A drone's battery tray stands 33.7 mm above the hull's floor, and I need the upright that carries one end of it. Two per aircraft, 600 a year.

Datum: middle of the upright's foot line on the floor. Floor (1.5 mm thick) and tray (2 mm) both have slots 3.2 mm wide that take tabs of 10 mm at x = ±24. The tray lifts off for service; the floor joint is permanent. The battery rests on foam pads that span x = 30 to 50 on either side.

Two main leads, 8.5 mm thick, cross at x = ±8, with their axes 18 mm above the floor. They are soldered to a board beforehand, so they can't be threaded through a closed hole. In the hardest landing, battery and tray press with about 390 N on the two uprights together. Dry inside, but it shakes.

195 N on one upright is little, so a flat plate on edge is enough. I rout it from 3 mm phenolic laminate, which won't short a chafed lead.

Tabs at top and bottom stand out 1.3 mm, so they stay within both floor and tray. The lower pair is glued; the tray simply lifts off the upper one. Small round reliefs beside each tab clear the corners that a round cutter would leave, and the edges seat flat.

The head is 96 mm wide and reaches under the battery's pads, so their load goes straight down instead of bending the tray. The foot is 72 mm.

The leads need an open way in. A notch 27 mm wide and 25 mm deep, open at the top, takes both side by side with about 1 mm to spare at each edge; they are laid in before the tray goes on. Below it, 8.7 mm of plate still ties the two halves together.

CAD program (build123d, mm):

```python
"""Tray support. Flat, with y = 0 on the floor; tabs go into floor and tray."""

from build123d import *

BOND = 0.2  # epoxy line
BODY_WALL = 0.8  # the hull's sheet, on which the floor lies
BELLY_Z = -49
FLOOR_T = 1.5
PLATE_CORNER = 5
TRAY_Z = -13
SUPPORT_T = 3
SUPPORT_FOOT = 72
SUPPORT_HEAD = 96
TAB_W = 10
TAB_X = 24
RELIEF_R = 1.6
SUPPORT_NOTCH = (27, 25)  # open at the top: the main leads are laid in
FLOOR_Z = BELLY_Z + BODY_WALL + FLOOR_T
CASE_CORNER = 3


def corners(x, y):
    return [(x, y), (-x, y), (-x, -y), (x, -y)]


high, foot, head = TRAY_Z - FLOOR_Z, SUPPORT_FOOT / 2, SUPPORT_HEAD / 2
with BuildPart() as support:
    with BuildSketch() as outline:
        Polygon((-foot, 0), (foot, 0), (foot, high / 2), (head, high - PLATE_CORNER), (head, high), (-head, high), (-head, high - PLATE_CORNER), (-foot, high / 2), align=None)
        fillet(outline.vertices().filter_by_position(Axis.Y, high / 2 - 1, high / 2 + 1), PLATE_CORNER)
        with Locations((-TAB_X, high / 2), (TAB_X, high / 2)):
            Rectangle(TAB_W, high + 2 * (FLOOR_T - BOND))
        with Locations((0, high)):
            RectangleRounded(SUPPORT_NOTCH[0], 2 * SUPPORT_NOTCH[1], CASE_CORNER, mode=Mode.SUBTRACT)
        with Locations((0, high / 2)):
            for side in (-1, 1):
                with Locations(*corners(TAB_X + side * (TAB_W / 2 + RELIEF_R), high / 2)):
                    Circle(RELIEF_R, mode=Mode.SUBTRACT)
    extrude(amount=SUPPORT_T)

result = support.part
```
